Floor of an indoor robot's body, 50 mm above the ground. Positions in mm (x right, y forward) run from the drive axle's middle.

- Covers round it: 560 wide, y −395 to 394, corners R68; M4 from below at x ±262, y −290, −130, 110, 195, and at (±62, −377).
- Casters swing 56 round (±196, 260) and (±144, −310).
- Drive wheels Ø140, x ±185 to ±262; their brakes and clamps reach in to ±132, y ±36.
- Battery 206 × 250 at (0, 63), from below; M5 at (±92 and 62, −72.5), (±92 and −62, 198.5).
- Electronics, reached from below, y −90 to −286; M5 at (±95, −102), (±95, −192), (±72, −276).
- Units on top: M4 at (157, 112), (157, 188), (±38, 220), (93, 306), (131, 306), (±20, 320).
- Steel walls stand on it at x ±107; stands lift 65 kg on Ø12 pegs at (±118, ±215).
- 300 a year; dry.

Nearly everything in this brief is an opening or a hole in one flat sheet, so a laser cuts the plate in one pass. It is 1.9 mm S235, because the steel walls are welded to it, and it is powder coated after that.

The outline lies 3.3 inside the covers' outer faces. The caster openings are Ø124, which leaves 6 round the swing. Each wheel opening runs from x 178 to 266 and is 156 long. A shorter one, 90 long, extends it inward to x 120 for brake and clamp.

The battery opening is 208 × 251, 2 mm wider and 1 mm longer than the pack, so it also guides the pack in. The opening under the electronics narrows from 174 to 128 toward the tail, between the rear casters.

The peg holes lie 3.5 mm outside the walls, so the walls take the lift and not the thin sheet, provided that each peg has a Ø30 shoulder, which reaches under the wall. The holes are Ø13, because the powder coat narrows them by 0.1 to 0.2 and the Ø12 pegs wouldn't go into holes of their own size. That leaves the pegs at least 0.8 of play. Holes for M4 and M5 clinch nuts give threads that 1.9 mm couldn't hold.

The part in CadQuery (millimetres):

```python
"""Bottom plate."""

from math import cos, radians, sin, tan
import cadquery as cq

SKIN = 1.9
CLEAR = {3: 3.4, 4: 4.5, 5: 5.5, 6: 6.6, 8: 9}
CLINCH = {3: (4.2, 6.3, 1.5), 4: (5.4, 7.9, 2), 5: (6.4, 8.7, 2), 6: (8.7, 11, 4)}  # self-clinching nuts: shank, body, height
SIDES = (-1, 1)
WIDTH = 560
LENGTH = 791.6
SIDE, REAR, CONTACT_PROUD = WIDTH / 2, -395, 3
FRONT = REAR - CONTACT_PROUD + LENGTH
CORNER, BOW = 68, 900
NOSE_WALL = 2.3
NOSE_DRAFT = 3
LUG_HOLE = 16
SHELL_LUG_Y, SHELL_LUG_X, NOSE_LUG_Y = (-290, -130), 62, (110, 195)
JACK_POINTS, JACK_PEG = (236, 430), 12  # holes for the pegs of service stands, beside the walls
WALL_X = 108
REAR_BRIDGE_END = WALL_X + 1.5
WHEEL_WELL, ARM_WELL = (178, 266, 156), (120, 90)
CASTER_WELL = 124
BELLY = [(87, -90), (87, -200), (64, -230), (64, -286)]  # right half of the opening under boards and drivers
DRIVER_PAN_BOLTS = [(95, -102), (95, -192), (72, -276)]
BRACKET = (66.675, 31.75)
ARM_BUSH = (20, 23, 30, 1.5, 11.5)  # ISO 3547: bore, outside, flange, its thickness, length
ARM_X = REAR_BRIDGE_END + 0.1 + ARM_BUSH[3] + BRACKET[0] / 2
FRONT_CASTER, REAR_CASTER = (196, 260), (ARM_X, -310)
BATTERY = (206, 250, 118)
BATTERY_Y = 63
BAY = (BATTERY[0] + 2, BATTERY[1] + 1)
PAN_BOLTS = (184, 271)
CATCH_X = 62
RADIO_AT = (157, 150)
GYRO_AT = (0, 220)
MODULE_SCREWS = 76
ANTENNA_AT = (112, 306)
ANTENNA_SCREW_X = 19
STAND_SCREWS = (20, 320)


def grid(w, h, u=0, v=0):
    return [(u + a * w / 2, v + b * h / 2) for a in SIDES for b in SIDES]


def pair(u, v=0):
    return [(s * u, v) for s in SIDES]


def whole(half):
    """The corners of a symmetric outline, from those of its right half."""
    return [(s * x, y) for s in SIDES for x, y in half[::s]]


def polar(start, length, angle):
    return start[0] + length * cos(radians(angle)), start[1] + length * sin(radians(angle))


def panel(size, r, spots):
    """Rectangular plugs with round corners about the spots."""
    return cq.Workplane("XY").pushPoints(spots).rect(*size).extrude(SKIN).edges("|Z").fillet(r)


def plan(inset=0):
    """The body's outline from above: straight flanks and tail, a bowed front, round corners."""
    bow = cq.Workplane("XY").center(0, FRONT - BOW).circle(BOW - inset).extrude(SKIN)
    return (
        cq.Workplane("XY")
        .center(0, REAR + inset + LENGTH)
        .rect(WIDTH - 2 * inset, 2 * LENGTH)
        .extrude(SKIN)
        .intersect(bow)
        .edges("|Z")
        .fillet(CORNER - inset)
    )


SHELL_LUGS = [(s * (SIDE - SKIN), y, 90 + 90 * s) for s in SIDES for y in SHELL_LUG_Y] + [(s * SHELL_LUG_X, REAR + SKIN, 90) for s in SIDES]
NOSE_LUGS = [(s * (SIDE - NOSE_WALL - SKIN * tan(radians(NOSE_DRAFT))), y, 90 + 90 * s) for s in SIDES for y in NOSE_LUG_Y]
LUG_SCREWS = [polar((x, y), LUG_HOLE, turn) for x, y, turn in SHELL_LUGS + NOSE_LUGS]
PAN_SCREWS = grid(*PAN_BOLTS, 0, BATTERY_Y)
CATCH_SCREWS = [(s * CATCH_X, BATTERY_Y - s * PAN_BOLTS[1] / 2) for s in SIDES]
CASTERS = pair(*FRONT_CASTER) + pair(*REAR_CASTER)
RADIO_SCREWS = [(RADIO_AT[0], RADIO_AT[1] + s * MODULE_SCREWS / 2) for s in SIDES]
GYRO_SCREWS = pair(MODULE_SCREWS / 2, GYRO_AT[1])
BELLY_SCREWS = whole(DRIVER_PAN_BOLTS)
UNIT_SCREWS = RADIO_SCREWS + GYRO_SCREWS + [(ANTENNA_AT[0] + s * ANTENNA_SCREW_X, ANTENNA_AT[1]) for s in SIDES]
FLOOR_NUTS = UNIT_SCREWS + pair(*STAND_SCREWS)

inner, outer, length = WHEEL_WELL
belly = cq.Workplane("XY").polyline(whole(BELLY)).close().extrude(SKIN).edges("|Z").fillet(4)

result = (
    plan(NOSE_WALL + 1)
    .cut(panel((outer - inner, length), 6, pair((inner + outer) / 2)))
    .cut(panel((outer - ARM_WELL[0], ARM_WELL[1]), 6, pair((ARM_WELL[0] + outer) / 2)))
    .cut(panel(BAY, 6, [(0, BATTERY_Y)]))  # the battery goes in from below, with the robot on stands
    .cut(belly)
    .faces(">Z")
    .workplane(origin=(0, 0, SKIN))
    .pushPoints(CASTERS)
    .hole(CASTER_WELL)
    .pushPoints(grid(*JACK_POINTS))
    .hole(JACK_PEG + 1)  # room for powder coat and play
    .pushPoints(LUG_SCREWS)
    .hole(CLEAR[4])
    .pushPoints(FLOOR_NUTS)
    .hole(CLINCH[4][0])
    .pushPoints(PAN_SCREWS + CATCH_SCREWS + BELLY_SCREWS)
    .hole(CLINCH[5][0])
)
```
